A bench opener for wafer pods locates each pod's door on three upright pins. Design that pin. Heights count from the top of the deck.

- The deck is 5 mm aluminium, black anodised, with a reamed 6.00 mm through hole. Its underside is accessible.
- The locating part is 6.35 mm across, within 0.025, with a ball tip. Its top is at 15 mm.
- The door's underside must rest on the pin at 4 mm. The door's socket is a slot 6.7 wide and 7.9 long, with a 0.5 mm chamfer round its mouth.
- Static charge passes from the door through the pin to the deck. The ground wire's M5 ring goes under one pin's nut.
- One pin may carry the whole pod, 50 N.
- The pin must stay square and be replaceable.
- Clean room, wiped with isopropanol.
- 900 a year.

The pin has to locate, support and conduct, so I turn it in one piece from 303 stainless, which machines well and needs no coating that would insulate. The deck's anodising does insulate, though, and with collar and washer both bearing on it, no sure path would lead from the pin to the deck. I therefore ask the deck's designer to spot-face the underside round each hole after anodising, 11 mm across and 0.1 mm deep. The nut then clamps the 10 mm washer onto bare metal, and the charge passes from the pin through nut and washer to the deck.

A 10 mm collar, 4 mm high, carries the door. The chamfered socket mouth measures 7.7 x 8.9 mm, so the collar's flat face, 9.4 mm across inside its chamfer, still reaches beyond it all round when centred. Above it the 6.35 mm diameter ends in a hemisphere.

Below the collar a 5.97 mm shank, 3.5 mm long, centres the pin in the reamed hole, and the collar's underside sets it square. A 3.8 mm relief separates shank and M5 thread, so the thread can be cut cleanly and the nut pulls the collar down. The tail reaches 13 mm below the deck's top, enough for a washer, a full nut and, on one pin, the ground wire's ring. A 2.5 mm hexagon socket in its end lets a key hold the pin while the nut is tightened, so no tool touches the locating diameter.

CAD program (CadQuery, mm):

```python
"""Registration pin.  The pod's door bears on its collar, and is grounded through it."""

import math

import cadquery as cq


def slope(angle):
    return math.tan(math.radians(angle))


DRILL_POINT = 118
EDGE_BREAK = 0.5
LEAD_IN = 0.3
DECK_TOP = 84
PORT_Z = DECK_TOP + 4
REG_D = 6.35
REG_H = 15
REG_COLLAR_D, REG_COLLAR_H = 10, PORT_Z - DECK_TOP
REG_KEY, REG_KEY_L, REG_KEY_ROOM = 2.5, 3, 1
REG_SHANK_D = 5.97
REG_SHANK_L = 3.5
REG_TAIL = 13
REG_RELIEF_D = 3.8
REG_RELIEF_W = 2
REG_TAIL_D = 5


def drilled(d, z0, z1):
    """A blind hole from z0, at its full size as far as z1, with the drill's point beyond."""
    point = d / 2 * slope(90 - DRILL_POINT / 2)
    tip = z1 + point if z1 > z0 else z1 - point
    return (
        cq.Workplane("XZ")
        .polyline([(0, z0), (d / 2, z0), (d / 2, z1), (0, tip)])
        .close()
        .revolve(360, (0, 0), (0, 1))
    )


def hexagon(across_flats, z):
    return cq.Workplane("XY", origin=(0, 0, z)).polygon(6, across_flats / math.cos(math.radians(30)))


dome_z = REG_H - REG_D / 2
pin = (
    cq.Workplane("XZ")
    .moveTo(0, -REG_TAIL)
    # tail; its nut clamps the washer onto the deck's bare spot-face, which grounds the pin
    .lineTo(REG_TAIL_D / 2 - EDGE_BREAK, -REG_TAIL)
    .lineTo(REG_TAIL_D / 2, -REG_TAIL + EDGE_BREAK)
    .lineTo(REG_TAIL_D / 2, -REG_SHANK_L - REG_RELIEF_W)
    # relief
    .lineTo(REG_RELIEF_D / 2, -REG_SHANK_L - REG_RELIEF_W)
    .lineTo(REG_RELIEF_D / 2, -REG_SHANK_L)
    # shank
    .lineTo(REG_SHANK_D / 2 - LEAD_IN, -REG_SHANK_L)
    .lineTo(REG_SHANK_D / 2, -REG_SHANK_L + LEAD_IN)
    .lineTo(REG_SHANK_D / 2, 0)
    # collar
    .lineTo(REG_COLLAR_D / 2, 0)
    .lineTo(REG_COLLAR_D / 2, REG_COLLAR_H - LEAD_IN)
    .lineTo(REG_COLLAR_D / 2 - LEAD_IN, REG_COLLAR_H)
    # round-nosed pin
    .lineTo(REG_D / 2, REG_COLLAR_H)
    .lineTo(REG_D / 2, dome_z)
    .threePointArc(
        (REG_D / 2 * math.cos(math.radians(45)), dome_z + REG_D / 2 * math.sin(math.radians(45))),
        (0, REG_H),
    )
    .close()
    .revolve(360, (0, 0), (0, 1))
)
pin = pin.cut(drilled(REG_KEY, -REG_TAIL, REG_KEY_L + REG_KEY_ROOM - REG_TAIL))
pin = pin.cut(hexagon(REG_KEY, -REG_TAIL).extrude(REG_KEY_L))  # a key holds it while its nut is tightened

result = pin
```
